A motor shaft drives a 5:1 planetary stage, and I need the gear that joins the two. The stage's fixed ring has 48 teeth, module 0.5, 20 degrees. Its three planets have 18 teeth with a profile shift of -0.3, measure 9.7 mm over the tips and run 7.5 mm from the axis. All teeth in the stage are thinned by 0.04 mm.

The shaft's seat is ground to 3.01 mm and is 6.5 mm long. Behind it is a 4 mm shoulder, our datum. Ahead of that shoulder, the planets run from 0.95 to 6.95 mm. A loose thrust ring with an 8.5 mm bore lies at 0.3 to 0.8 mm. The planet carrier's face is at 7.1 mm and can float 0.3 mm either way.

Speed is 4,200 rpm, both ways, in grease. Torque is 36 mNm, or about 70 mNm when the machine jams, and the gear must not slip. Make 1,000 a year.

For 5:1 with a 48-tooth ring, the sun needs 48 / 4 = 12 teeth. Twelve teeth cut without shift would be undercut at 20 degrees; they need a shift of at least 0.298. I use +0.3, which also cancels the planets' -0.3 and keeps the 7.5 mm centre distance.

The tips then measure 7.3 mm, so they pass the thrust ring with 0.6 mm a side. The roots measure 5.05 mm, above the shaft's shoulder.

The gear is 42CrMo4, turned, hobbed and hardened, with a honed bore. Its outline is the same from end to end, so the hob runs clear at both.

The bore is 3.00 mm, a 0.01 mm press fit. In the 1 mm wall under the teeth, that gives a hoop stress of 210,000 x 0.01 / 3 x 0.68 = 476 MPa. Twice the interference could make it yield.

At 6.5 mm long, it covers at least 5.1 mm of the planets' width and stays 0.3 mm clear of the carrier at its closest.

The model, in CadQuery:

```python
"""First sun."""

from math import acos, cos, degrees, pi, radians, sin, tan
import cadquery as cq

PRESSURE, BACKLASH = radians(20), 0.04          # each tooth is thinned so much: twice this in a mesh
MODULE, SHIFT = 0.5, 0.3                        # shift: sun +, planets and ring -
SUN_Z = 12
SUN_L = 6.5
SUN_BORE = 3


def polar(r, angle):
    return r * cos(radians(angle)), r * sin(radians(angle))


def tip_d(module, teeth, shift=0):
    return module * (teeth + 2 + 2 * shift)


def gear_outline(module, teeth, shift=0, root=None, tip=None, thinned=BACKLASH):
    """Involute spur teeth, one of them on +x; root and tip are radii."""
    pitch = module * teeth / 2
    base = pitch * cos(PRESSURE)
    tip = tip or tip_d(module, teeth, shift) / 2
    root = root or tip - 2.25 * module
    thick = module * (pi / 2 + 2 * shift * tan(PRESSURE)) - thinned
    low = max(base, root)

    def half(r):
        roll = acos(base / r)
        return degrees(thick / 2 / pitch + tan(PRESSURE) - PRESSURE - tan(roll) + roll)

    radii = [low + (tip - low) * (i / 4) ** 1.5 for i in range(5)]
    step, foot = 360 / teeth, half(low)
    outline = cq.Workplane("XY").moveTo(*polar(root, -foot))
    for a in (n * step for n in range(teeth)):
        if root < base:
            outline = outline.lineTo(*polar(base, a - foot))
        outline = (
            outline
            .spline([polar(r, a - half(r)) for r in radii[1:]], includeCurrent=True)
            .threePointArc(polar(tip, a), polar(tip, a + half(tip)))
            .spline([polar(r, a + half(r)) for r in radii[-2::-1]], includeCurrent=True)
        )
        if root < base:
            outline = outline.lineTo(*polar(root, a + foot))
        outline = outline.threePointArc(polar(root, a + step / 2), polar(root, a + step - foot))
    return outline.close()


result = (
    gear_outline(MODULE, SUN_Z, SHIFT)
    .extrude(SUN_L)
    .faces(">Z")
    .workplane(origin=(0, 0, 0))
    .hole(SUN_BORE)
)
```
